Inside a compact tilt drive, this shaft joins a frameless motor to the input of a 100:1 gear, running at up to 2,170 rpm with peaks of 0.6 N m, while a guard tube 7.94 mm across passes through its middle and must stay at least 1 mm clear. Measured from the gear end, it carries the gear's input hub (bore 14 H7) from 0 to 8.5 mm, bearings 15 × 24 × 5 mm from 13.5 and from 43.5 mm, the motor's rotor (bore 17.24 mm) from 22.5 to 36.5 mm, a brake hub from 52.5 to 60.5 mm and an encoder ring from 62.5 to 67.5 mm, both with 14.04 mm bores. Thirty are needed each year.

The guard tube sets a 10.5 mm bore, which leaves 1.28 mm all round. Under the 14 mm seats only about 1.75 mm of wall remains, so I use 42CrMo4, turned from bar, with the bearing and gear seats ground.

Torsion is small: 600 N mm × 7 / 2,578 mm⁴ = 1.6 MPa. A key is the problem, since its standard 3 mm deep slot would cut through the wall. The gear hub is pressed on instead, on a seat ground to 14.04 mm.

Diameters step down towards both ends, so each piece slides on from its own side. The rotor sits on 17.2 mm against a 20 mm collar, and the ends of the 17.2 mm length are the shoulders for both bearings, whose seats are 15.01 mm. The outer edge of each bearing seat has a 0.1 mm chamfer, as a square edge may scrape the bearing's bore when it is pressed on. The step there is only 0.5 mm high, so the 0.3 mm chamfer of the other edges would take most of its face. The upper 15 mm is 14 mm in diameter, with 0.04 mm of room for bonding the brake hub and encoder ring.

CAD program (build123d, mm):

```python
"""Tilt shaft. Its gear end lies at z = 307.5, and z runs from there toward the encoder."""

from build123d import *

RING_FIT = 0.01  # grip of a bearing's inner ring, on the diameter
BEARING_LEAD = 0.1  # chamfer on the outer edge of each bearing seat, where the step is too low for the usual one
SIDE = Plane.XZ
TILT_BEARING = (15, 24, 5)
TILT_BEARING_LS = (321, 351)
WAVE_BORE, WAVE_GRIP, WAVE_L = 14, 0.04, (307.5, 316)  # the H7 bore of the gear's input hub is pressed on a ground s6 seat, which carries the motor's torque


def turned(profile, edge=0.5, mode=Mode.ADD):
    """Revolves (radius, z) points about z. Square outside corners get a lead-in chamfer of edge, unless a side next to them is 2.4 times edge or shorter; a third number gives a corner its own."""
    spots, points = [Vector(*p[:2]) for p in profile], []
    sense = sum(a.cross(b).Z for a, b in zip(spots, spots[1:] + spots[:1]))
    for given, before, here, after in zip(profile, spots[-1:] + spots, spots, spots[1:] + spots[:1]):
        a, b = before - here, after - here
        square = abs(a.dot(b)) < 1e-6 and b.cross(a).Z * sense > 0 and here.X > 0
        size = given[2] if len(given) > 2 else edge * (square and min(a.length, b.length) > 2.4 * edge)
        points += [here + a.normalized() * size, here + b.normalized() * size] if size else [here]
    revolve(SIDE * Face(Wire.make_polygon(points)), Axis.Z, mode=mode)


(low, high), journal = TILT_BEARING_LS, (TILT_BEARING[0] + RING_FIT) / 2
(end, step), seat_r = WAVE_L, (WAVE_BORE + WAVE_GRIP) / 2
with BuildPart() as part:
    turned([(5.25, end), (seat_r, end), (seat_r, step), (journal, step, BEARING_LEAD), (journal, low + 5), (8.6, low + 5), (8.6, 328), (10, 328), (10, 330), (8.6, 330), (8.6, high),
            (journal, high), (journal, 360, BEARING_LEAD), (7, 360), (7, 375), (5.25, 375)], 0.3)

result = part.part
```
